- Gives lift to a submerged machine, in pairs, one each side of an 8 mm backbone rod. Each must lift at least 1.3 N in fresh water.
- Float axes lie 32 mm either side of the rod's. The stations at both ends are 129 mm apart, face to face, with collars 56 mm across; the float should not stand out beyond them.
- From each station a backbone tube 14 mm across stands out 22 mm round the rod. Level across the tube lies a lug at one end, 22 mm wide, which stands out 7 mm from the station, and at the gland's end a bare pin, 22 mm long, which reaches out 5 mm.
- On one side of the machine a 5 mm sensor lead runs along the float's axis, with an in-line coupler 9 mm across and 46 mm long. The lead enters from the side, already fitted with its plugs.
- The lead leaves the far end through a gland on the station, 11 mm across flats, which stands out 13 mm.
- One pattern for both sides. 24 a year.

The lift sets the volume. A foam tube 46 mm across and 114 mm long, with a 10 mm bore, holds 0.17 litre after its cuts. In closed-cell foam of 150 kg/m³ that lifts 1.4 N. It leaves 7.5 mm to each station's face and 5 mm to the rod, but only 2 mm to the tubes and 0.5 mm to the end of the lug, which reaches 2 mm across the float's end. So the float can't be made longer for more lift. As the backbone bends the foam may touch the lug, and gives.

The bore takes the 9 mm coupler with room to slide as the backbone bends. A 5 mm slot runs from 30 mm behind one end right through the other, so the lead is pressed in sideways with its plugs on. The closed first 30 mm keeps the slot from gaping.

The gland reaches 5.5 mm into the float, so that end is opened by a 90° cone, 22 mm wide at the face.

Foam tube is sawn to length and the slot and cone are milled, with no mould. Floats without a lead are cut the same, to keep one pattern.

The model, in CadQuery:

```python
"""Float."""

import cadquery as cq

FLOAT_D = 46
FLOAT_L = 114
FLOAT_BORE = 10
FLOAT_SLOT_W = 5
FLOAT_SLOT_FROM = 30
GLAND_ROOM = 22

slot = (
    cq.Workplane("XZ", origin=(0, 0, FLOAT_L))
    .slot2D(2 * (FLOAT_L - FLOAT_SLOT_FROM), FLOAT_SLOT_W, 90)
    .extrude(FLOAT_D)
)

sleeve = (
    cq.Workplane("XY")
    .circle(FLOAT_D / 2)
    .extrude(FLOAT_L)
    .faces(">Z")
    .workplane()
    .cskHole(FLOAT_BORE, GLAND_ROOM, 90)
    .cut(slot)
)

result = sleeve
```
